Inside a gear case a worm runs between two taper roller bearings. At one end the shaft stops short of the wall, and this part closes the opening and backs up the bearing. Datum: the worm's axis and the case's machined face.
- Case bore 42 mm. The back of the bearing's outer ring lies 9.25 mm inside the face.
- Shims of 42 × 30 mm, nominally 0.5 mm thick, go against that ring to take out end play.
- The bearing's inner ring and cage turn, and must not be touched.
- Three tapped M4 holes at radius 25 mm, the first straight up.
- The case's joint with its cover runs 26 mm below the axis. Stay above it.
- Thrust outward: 1.7 kN lasting, 2.5 kN for moments.
- The case is packed with grease. 300 a year.

The cap is a bearing stop first and a lid second. Its spigot is 41.95 mm in diameter and 8.75 mm long, so with 0.5 mm of shims it just reaches the outer ring, and the shims alone set the play. A recess 36 mm wide and 3 mm deep in the spigot's end keeps it off the turning inner ring and cage. For this bearing, a 30302, makers ask for an opening of at least 36 mm behind the outer ring; a recess of 30 mm, like the bore of the brief's shims, would be 6 mm too narrow and might touch the cage. The rim left round the recess is still about 2.5 mm wide at its end, ample for 2.5 kN.

The shims need the same opening. Their designer is asked for 42 × 36 mm, cut to order if need be; the 42 × 30 mm ones must not be fitted.

The flange is 62 mm in diameter and 4 mm thick, countersunk for three M4 screws. At 2.5 kN each screw carries about 830 N, far below what an M4 holds. The screws stand only 4 mm outside the spigot, so the thin flange hardly bends.

A full disc would reach 31 mm down, across the joint. A flat 24.5 mm from the axis keeps the cap above it. There are three such flats, one between each pair of screws, so the cap fits in any of its three positions. It is turned from free-cutting steel, then the flats are milled and the piece is blackened.

The part in CadQuery (millimetres):

```python
"""Blind cap. The origin is where the worm's axis meets the case's machined face; Z points out of the case, and X up."""

import math
import cadquery as cq


def polar(r, angle):
    return r * math.cos(math.radians(angle)), r * math.sin(math.radians(angle))


EDGE = 0.5
CASE_PAD_Y = 88
WORM_BEARING = (15, 42, 14.25, 11)
WORM_SHIM = (36, WORM_BEARING[1], 0.5)  # chosen to leave the worm no end play; the bore, and the cap's recess with it, clears the bearing's cage
WORM_SEAT = 64.5
WORM_CAP_D, WORM_CAP_T, WORM_CAP_SCREWS = 62, 4, [polar(25, a) for a in (0, 120, 240)]
BLIND_CAP_FLAT = 24.5  # from the axis to the flats between its screws
CLEAR = {3: 3.4, 4: 4.5, 5: 5.5, 6: 6.6, 8: 9, 10: 11}
SUNK = 2.24  # ISO 10642 head over its thread
WORM_SPIGOT = CASE_PAD_Y - WORM_SEAT - WORM_BEARING[2] - WORM_SHIM[2]
BLIND_CAP_RECESS = (WORM_SHIM[0], 3)

spigot = (
    cq.Workplane("XY")
    .circle((WORM_BEARING[1] - 0.05) / 2)
    .extrude(-WORM_SPIGOT)
    .faces("<Z")
    .edges()
    .chamfer(EDGE)
)

flats = (
    cq.Workplane("XY")
    .polygon(3, 2 * BLIND_CAP_FLAT / math.cos(math.pi / 3))
    .extrude(WORM_CAP_D, both=True)
)

cap = (
    cq.Workplane("XY")
    .circle(WORM_CAP_D / 2)
    .extrude(WORM_CAP_T)
    .edges("%CIRCLE")
    .chamfer(EDGE)
    .union(spigot)
    .faces(">Z")
    .workplane(origin=(0, 0, 0))
    .pushPoints(WORM_CAP_SCREWS)
    .cskHole(CLEAR[4], SUNK * 4, 90)
    .faces("<Z")
    .workplane(origin=(0, 0, 0))
    .hole(*BLIND_CAP_RECESS)
    .intersect(flats)
)

result = cap
```
